- Job: holds the landing gear's cross tube up against a seat block on a small unmanned helicopter, and can be undone for repair.
- Datum: the tube's axis. The tube is 16 mm outside, plus up to 0.07 mm of powder coat all round.
- Above it: an aluminium seat block whose flat underside lies 5 mm above the axis. A groove in it, of 8 mm radius about the axis, seats the top of the tube. It has two M4 threads, 11 mm deep, opening downwards 12.5 mm either side of the axis.
- The block is 34 mm long across the tube.
- Load: gear, tanks and liquid, 13 kg in all, hang from four such clamps in flight. At 3 g that is up to 120 N on one clamp, downwards.
- The tube must not slip or rattle.
- Outdoors, with spray and mud.
- 600 a year.

The tube has to be squeezed, so the cap must never bottom on the seat block. Its arms stop 3.5 mm above the tube's axis; the block starts at 5 mm, which leaves 1.5 mm to tighten.

I mill it from 6061 plate, 34 x 12 mm and 15.5 mm high. The groove is a U, 16.3 mm wide, because the coated tube measures up to 16.14 mm and would jam in a 16 mm one. Two 4.5 mm holes take M4 screws from below, with about 2 mm of metal between hole and groove.

Under the tube 4 mm remain. Taken as a beam between the screws, 120 x 25/4 = 750 N mm on a 12 x 4 mm section gives 23 MPa. The screws themselves bend it far more, as the arms never bottom. At a usual 2 N m an M4 pulls with about 2500 N, and 2500 x 12.5 = 31,250 N mm gives 980 MPa: the cap would bend for good. So the screws get thread lock and only 0.3 N m, set with a torque driver, after a repair too. That is about 375 N each and 147 MPa, or at most 170 MPa with the flight load, where 6061-T6 yields at 240 MPa or more. The two screws still press the tube home with 750 N, six times the load. The piece is only tumbled; bare 6061 stands up to the spray.

The model, in CadQuery:

```python
"""Hoop cap. Clamps a hoop to its gear mount; its origin lies on the tube's axis."""

import cadquery as cq

SIDES = (1, -1)
CLEAR = {3: 3.4, 4: 4.5, 6: 6.6}  # ISO 273, medium
TUBE_D = 16
GEAR_MOUNT_L = 34
CAP_W = 12
CAP_FROM = -12
CAP_TO = 3.5
CAP_BOLT_X = 12.5
COAT_ROOM = 0.3

slot = (
    cq.Workplane("XZ")
    .center(0, TUBE_D / 2)
    .slot2D(2 * TUBE_D, TUBE_D + COAT_ROOM, 90)
    .extrude(CAP_W, both=True)
)

cap = (
    cq.Workplane("XY", origin=(0, 0, CAP_FROM))
    .box(GEAR_MOUNT_L, CAP_W, CAP_TO - CAP_FROM, centered=(True, True, False))
    .cut(slot)
    .faces("<Z")
    .workplane(origin=(0, 0, CAP_FROM))
    .pushPoints([(s * CAP_BOLT_X, 0) for s in SIDES])
    .hole(CLEAR[4])
)

result = cap
```
